In a potted transformer, this piece joins a fine coil wire to a thicker connecting wire.

1. It is pushed into a blind hole in a plastic post, 0.79 mm in diameter and 2.3 mm deep, and must stay there while wires are wrapped and soldered.
2. Measured from the post's face, the coil wire is soldered at 1.3 mm and the connecting wire at 2.2 mm.
3. It may stand out 3.2 mm at most, to stay covered by resin.
4. It carries 0.25 A at about 85 °C.
5. A machine feeds it, so it should not need turning the right way round.
6. The works needs 200,000 a year.

A plain round pin does this if both ends are alike. I cut it from 0.8 mm phosphor bronze wire, which is stiff enough to push in and solders well once tinned. Its 0.5 mm² carries 0.25 A at only 0.5 A/mm².

The length is 5 mm: 2.3 mm fills the hole and 2.7 mm stands out. That leaves 0.5 mm beyond the second joint and keeps within the 3.2 mm allowed.

The header points both ends by 0.15 mm in one blow, so either end finds the hole. The pin is 0.01 mm over the hole's size. That alone is a light grip, so a fine knurl along the whole pin bites into the plastic.

CAD program (CadQuery, mm):

```python
"""Bobbin pin. The knurl along it is drawn plain."""

import cadquery as cq

PIN_D = 0.8
PIN_L = 5
PIN_POINT = 0.15

result = (
    cq.Workplane("XY")
    .circle(PIN_D / 2)
    .extrude(PIN_L)
    .faces("<Z or >Z")
    .edges()
    .chamfer(PIN_POINT)
)
```
